On top of the unit's round head is a service hatch, through which the depot lifts out the fan. It needs a lid.

From the head's axis: the hatch has a radius of 118 mm, with four notches, 30 wide, that reach out to 136. The flat seat round it ends at 141. Four M4 threads lie below the seat at radius 131, at front, rear, left and right, between the notches. The screws also clamp the head's shell.

Plugs and cables under the hatch come to within 4 mm of the seat's level, so the lid mustn't sag. In its middle it carries a small lifting knob, held by an M4 screw from below; the knob has a 30 mm foot and wants its edge free for fingertips. Up to 60 above the seat is available.

Water and cleaning fluid must run off outward. 120 a year, colour to match the head.

A flat disc this wide would sag only some 0.2 mm by itself, but a hand that leans on it with 100 N would press it down 4 mm or more, on to the plugs. A dome is stiff in thin sheet and sheds water, and vacuum forming makes it over one cheap tool, in ABS that takes the head's paint.

The lid is 280 across and 3 thick. Its rim, flat beyond a radius of about 125, covers the notches by 4 mm and ends 1 short of the seat's edge. It takes the four screws at 131.

From there the dome rises to 34 and ends in a flat crown. This has a radius of 18 before rounding, so the 30 mm foot of the knob stands flat, with its edge free for fingertips. Round the crown the dome falls at some 6 degrees, and more steeply further out, so water runs off outward. A dome that rose to 43, with a dip to 34 for the knob, would hold some 20 ml, up to 8.7 deep round the knob's foot, and this could creep down the knob's screw on to the plugs. The foot is bedded on a smear of silicone sealant, which keeps the last drops on the crown out of the screw's hole.

Corners are rounded to 6 so the sheet doesn't thin sharply there. All five holes are 4.5, drilled after forming.

CAD program (CadQuery, mm):

```python
"""Head lid."""

import math
import cadquery as cq

CLEAR = {3: 3.4, 4: 4.5, 5: 5.5, 6: 6.6, 8: 9}  # ISO 273 clearance holes

LID_R, LID_T, DOME_R, DOME_H, DOME_CURVE, CROWN_R = 140, 3, 123, 34, 300, 18  # the knob stands on the flat crown, and water runs off all round it
PILLAR_R = 131
BLEND_R = 6

# centre of the dome's arc, in the half section
run, drop = DOME_R - CROWN_R, DOME_H - LID_T
chord = math.hypot(run, drop)
rise = math.sqrt(DOME_CURVE**2 - (chord / 2) ** 2)
ARC_X = (CROWN_R + DOME_R) / 2 - rise * drop / chord
ARC_Z = (DOME_H + LID_T) / 2 - rise * run / chord


def blend(z, distance):
    """Centre of a blend at height z, at a distance from the centre of the dome's arc."""
    return (ARC_X + math.sqrt(distance**2 - (z - ARC_Z) ** 2), z)


def toward(point, distance):
    """The point at a distance from the centre of the dome's arc, on the ray through point."""
    x, z = point[0] - ARC_X, point[1] - ARC_Z
    scale = distance / math.hypot(x, z)
    return (ARC_X + x * scale, ARC_Z + z * scale)


def under_lid(inset, reach):
    """The solid under the lid, inset from its outer face, out to reach."""
    crown = blend(DOME_H - BLEND_R, DOME_CURVE - BLEND_R)
    brim = blend(LID_T + BLEND_R, DOME_CURVE + BLEND_R)
    return (
        cq.Workplane("XZ")
        .moveTo(0, -10)
        .lineTo(0, DOME_H - inset)
        .lineTo(crown[0], DOME_H - inset)
        .tangentArcPoint(toward(crown, DOME_CURVE - inset), relative=False)
        .tangentArcPoint(toward(brim, DOME_CURVE - inset), relative=False)
        .tangentArcPoint((brim[0], LID_T - inset), relative=False)
        .lineTo(reach, LID_T - inset)
        .lineTo(reach, -10)
        .close()
        .revolve(360, (0, 0), (0, 1))
    )


lid = under_lid(0, LID_R).cut(under_lid(LID_T, LID_R + 1))

knob_hole = cq.Workplane("XY").circle(CLEAR[4] / 2).extrude(DOME_H + 2)
screw_holes = (
    cq.Workplane("XY", origin=(0, 0, -2))
    .polarArray(PILLAR_R, 0, 360, 4)
    .circle(CLEAR[4] / 2)
    .extrude(LID_T + 4)
)

result = lid.cut(knob_hole).cut(screw_holes)
```
